A vertically landing survey drone stands on three feet; this leg carries the rear one and softens the touchdown.

- Mounting: two M5 threaded bushes on the centreline under the fuselage, 20 mm apart. Datum is the front one's face, 153 mm above the floor. The seat rises 3.5° toward the tail.
- Foot: a bought rubber cap, 9 mm across, that slips 10 mm over a flat bar of 10 × 5 mm.
- The foot stands at least 100 mm behind the datum, and at least 50 mm ahead of a propeller disc that lies 184 mm behind it.
- Touchdown: 250 N upward at the foot, with 10 to 15 mm of give and no permanent bend.
- Outdoors, wet grass and dust, −10 to 60 °C.
- 120 a year, replaceable by a dealer.

A leaf spring carries the foot and softens the touchdown in one piece. 7075-T6 plate of 5 mm fits the foot cap and has a yield of 503 MPa. The blank is laser-cut along the grain, bent once and anodised.

A 71° bend puts the foot 120 mm behind the front screw, about 59 mm clear of the propeller disc as it stands, and about 39 mm when the leg gives fully at touchdown. The highest stress is at the rear screw hole. As the leg gives, the foot swings about 20 mm aft, and its lever grows from 100 to 120 mm: 250 N × 120 mm = 30 N·m. A tab 20 mm wide would have (20 − 5.5) × 5² / 6 = 60.4 mm³ there and 497 MPa. That is a factor of only 1.01 on a yield that is typical, not guaranteed, and the leg might stay bent after a hard touchdown. So the tab is 24 mm wide from its front end to just past the rear hole, which has (24 − 5.5) × 5² / 6 = 77.1 mm³ and 389 MPa, a factor of 1.3. It narrows to 20 mm just ahead of the bend, so that the leg keeps its give. There 250 N × 113 mm on 20 × 5² / 6 = 83.3 mm³ makes 339 MPa, and the corners are rounded, so that no crack starts beside the bend. Below the bend the strip tapers to 10 mm, since the moment falls toward the foot. The give is estimated at 11.5 mm, to be tested.

This alloy cracks in tight bends. An inner radius of 40 mm holds the outer strain to 5 / 85 = 5.9%.

CAD program (build123d, mm):

```python
"""Tail leg. x runs aft along the tab from its front edge, 8 ahead of the brief's datum; z = 0 is the face that meets the bushes.

TAIL_LEG_AT places it in the aircraft, where y runs aft from the wing root's leading edge and z up from the floor.
"""

from collections import namedtuple
from build123d import *

Leg = namedtuple("Leg", "wide tab screws bend")
TAIL_LEG = Leg(20, 36, (8, 28), 71)
LEG_T, LEG_TIP, LEG_HOLE, FOOT_R, FOOT_LONG = 5, 10, 5.5, 4.5, 10
LEG_R = 8 * LEG_T  # inside the bends: 7075-T6 plate cracks in a tight one
TAIL_LEG_Y = 626
TAIL_LEG_Z = 152.5
TAIL_LEG_TILT = 3.5
TAB_WIDE, TAB_NECK, TAB_NECK_R = 24, (31, 35), 3  # width round the screws; where the tab narrows, past the rear hole and ahead of the bend; the radius of the corners there


def point(place, *at):
    return (place * Pos(*at)).position


def way(place, *along):
    return point(place, *along) - place.position


def leg_root(leg):
    """In the middle of the strip, where it leaves its bend; x points to the foot."""
    return Pos(leg.tab, 0, -LEG_T - LEG_R) * Rot(0, leg.bend, 0) * Pos(0, 0, LEG_R + LEG_T / 2)


def leg_long(leg, place):
    """From the bend to the foot, which stands on the floor."""
    root = place * leg_root(leg)
    return (FOOT_R - root.position.Z) / way(root, 1, 0, 0).Z


AFT = (0, 1, 0)
TAIL_LEG_AT = Pos(0, TAIL_LEG_Y, TAIL_LEG_Z) * Rot(TAIL_LEG_TILT, 0, 0) * Rot(0, 0, 90)


def block(x, y, z):
    """A box between the limits x, y and z; one number means that far to each side."""
    x, y, z = (sorted(v) if isinstance(v, tuple) else (-v, v) for v in (x, y, z))
    return Solid.make_box(x[1] - x[0], y[1] - y[0], z[1] - z[0], Plane((x[0], y[0], z[0])))


def rod(d, z0, z1, place=Location()):
    """A cylinder on the z axis of a place."""
    return place * Solid.make_cylinder(d / 2, abs(z1 - z0), Plane((0, 0, min(z0, z1))))


def cut(*solids):
    for solid in solids:
        add(solid, mode=Mode.SUBTRACT)


def leg(sizes, place):
    """A flat tab under z = 0, a bend, and a strip that tapers to the foot."""
    half, long = sizes.wide / 2, leg_long(sizes, place)
    with BuildPart() as strip:
        add(block((0, sizes.tab), half, (-LEG_T, 0)))
        revolve(strip.faces().sort_by(Axis.X)[-1], Axis((sizes.tab, 0, -LEG_T - LEG_R), AFT), sizes.bend)
        with BuildSketch(Plane(leg_root(sizes))):
            Polygon((0, -half), (long - FOOT_LONG, -LEG_TIP / 2), (long, -LEG_TIP / 2), (long, LEG_TIP / 2), (long - FOOT_LONG, LEG_TIP / 2), (0, half), align=None)
        extrude(amount=LEG_T / 2, both=True)
    return strip.part


with BuildPart() as strut:
    add(leg(TAIL_LEG, TAIL_LEG_AT))
    with BuildSketch():  # the tab is wider than the bend, since the rear hole weakens it where the moment is highest
        (wide, half), (start, end) = (TAB_WIDE / 2, TAIL_LEG.wide / 2), TAB_NECK
        Polygon((0, -wide), (start, -wide), (end, -half), (TAIL_LEG.tab, -half), (TAIL_LEG.tab, half), (end, half), (start, wide), (0, wide), align=None)
        fillet(vertices().group_by(Axis.X)[-2], TAB_NECK_R)
    extrude(amount=-LEG_T)
    cut(*(rod(LEG_HOLE, -LEG_T, 0, Pos(x, 0)) for x in TAIL_LEG.screws))

result = strut.part
```
